- The lowest cover of a patrol robot's body: it hides the floor plate's edge and the units on it, and carries the covers above.
- Datum: the centre of the floor plate's underside; the front is -y. The plate is 396 × 512 × 4 mm, with corners cut by 20.
- Four posts end at height 94, at (±134, ±178), with M6 threads.
- The next cover is bonded and screwed on top. Its base is 308 × 396 mm, with a 250 × 300 opening that must stay free, because the covers are lowered over a 208 mm square frame.
- Units and leads reach height 38 within ±190 × ±248, 61 within ±180 × ±222, 65 within ±165 × ±222 and 90 within ±136 × ±118.
- A depth camera, 80 mm wide and reaching height 48, looks forward at height 32: 16 mm lenses at x = ±21 and a 12 mm projector at 0, their faces at y = -255. A 68 × 38 mm window is stuck on outside.
- Sensors look down and outward past the plate's edge, so nothing may hang below height 0.
- Splashes, knocks. 60 a year; little money for tools.

A cover this large at 60 a year suits vacuum forming: one male tool, then routing and drilling. ABS forms well and takes knocks. The shape must narrow upward to leave the tool, and it does.

The wall starts at 408 × 524 mm, which clears the floor plate by 2.7 mm a side, and ends level with its underside, out of the sensors' view. It rises 58 mm with 2° of draft, so the camera's window has a nearly upright flat face. A sloping shoulder then passes over the units and leads. A short upstand leads to the top at 97.3 mm, which is the posts' 94 plus the 3.3 mm wall.

The top keeps a broad flat land round the 250 × 300 mm opening for the bond, with four 6.6 mm holes over the posts. Outer edges are rounded by 5 mm.

The camera looks through holes of 20, 16 and 20 mm, each 4 mm wider than its lens. One large hole would leave the window less support.

The part in CadQuery (millimetres):

```python
"""Rim. Heights count from the ground: the brief's datum, the floor plate's underside, is at z = 549 (FLOOR_Z)."""

from math import atan2, cos, pi, sin, sqrt
import cadquery as cq

CORNERS = [(-1, -1), (1, -1), (-1, 1), (1, 1)]
CLEAR = {2.5: 2.9, 3: 3.4, 4: 4.5, 5: 5.5, 6: 6.6, 8: 9, 10: 11}
PLATE_T = 4
EDGE_R = 5
FLOOR_Z = 549
FLOOR_TOP = FLOOR_Z + PLATE_T
RIM_WALL = 3.3
RIM_POST_X, RIM_POST_Y, RIM_POST_H = 134, 178, 90
WAIST_Z = FLOOR_TOP + RIM_POST_H + RIM_WALL
RIM_TIERS = [(FLOOR_Z, 204, 262, 22), (607, 202, 260, 22), (627, 154, 198, 10), (WAIST_Z, 153, 197, 10)]
WAIST_OPENING = (250, 300)
VISOR_Z = 581
LENS_X, LENS_D, PROJECTOR_D, LENS_ROOM = 21, 16, 12, 4  # the depth camera's lenses and infrared projector, behind windows so much wider
TILT_Z = 1141


def tier_face(tiers, z):
    """A plane on the -y end of a tiered shell; its x is level and its y runs uphill."""
    low, high = next((a, b) for a, b in zip(tiers, tiers[1:]) if z <= b[0])
    lean = (low[2] - high[2]) / (high[0] - low[0])
    out = low[2] - (z - low[0]) * lean
    return cq.Plane(origin=(0, -out, z), xDir=(1, 0, 0), normal=(0, -1, lean))


def all_round(quarter):
    """The whole outline of a shape that is symmetric both ways, from its corners between +x and +y."""
    half = quarter + [(-x, y) for x, y in reversed(quarter)]
    return half + [(-x, -y) for x, y in half]


def inner_tiers(tiers, wall):
    """The tiers of the inside of a shell with a shut top and an open bottom."""
    rows = []
    for k, (z, x, y, corner) in enumerate(tiers):
        moves = []
        for i in (1, 2):
            leans = [atan2(a[i] - b[i], b[0] - a[0]) for a, b in zip(tiers, tiers[1:])] + [pi / 2]
            above = leans[k]
            if k == 0:
                moves.append((wall / cos(above), 0))
            else:
                below = leans[k - 1]
                mitre = wall / cos((above - below) / 2)
                moves.append((mitre * cos((above + below) / 2), mitre * sin((above + below) / 2)))
        rows.append((z - (moves[0][1] + moves[1][1]) / 2, x - moves[0][0], y - moves[1][0], corner - (2 - sqrt(2)) * wall))
    return rows


def facets(tiers):
    outlines = [
        cq.Wire.makePolygon([cq.Vector(px, py, z) for px, py in all_round([(x, y - c), (x - c, y)])], close=True)
        for z, x, y, c in tiers
    ]
    return cq.Workplane(obj=cq.Solid.makeLoft(outlines, True))


def tiered(tiers, wall=0):
    """A body of flat facets with rounded outer edges; with a wall, the room inside it."""
    rows = inner_tiers(tiers, wall) if wall else tiers
    lean = lambda a, b: (a[1] - b[1]) / (b[0] - a[0])
    sharp = [b[0] for a, b, c in zip(rows, rows[1:], rows[2:]) if lean(b, c) < lean(a, b)]
    sharp.append(rows[0][0])
    return (
        facets(rows)
        .edges()
        .filter(lambda e: all(abs(e.Center().z - z) > 0.01 for z in sharp))
        .fillet(EDGE_R - wall)
    )


opening = cq.Workplane("XY").rect(*WAIST_OPENING).extrude(TILT_Z).edges("|Z").fillet(20)

post_holes = (
    cq.Workplane("XY", origin=(0, 0, WAIST_Z))
    .pushPoints([(sx * RIM_POST_X, sy * RIM_POST_Y) for sx, sy in CORNERS])
    .circle(CLEAR[6] / 2)
    .extrude(-RIM_WALL)
)

visor_holes = (
    cq.Workplane(tier_face(RIM_TIERS, VISOR_Z))
    .pushPoints([(-LENS_X, 0), (LENS_X, 0)])
    .circle((LENS_D + LENS_ROOM) / 2)
    .pushPoints([(0, 0)])
    .circle((PROJECTOR_D + LENS_ROOM) / 2)
    .extrude(RIM_WALL + 1, both=True)
)

result = (
    tiered(RIM_TIERS)
    .cut(tiered(RIM_TIERS, RIM_WALL))
    .cut(opening)
    .cut(post_holes)
    .cut(visor_holes)
)
```
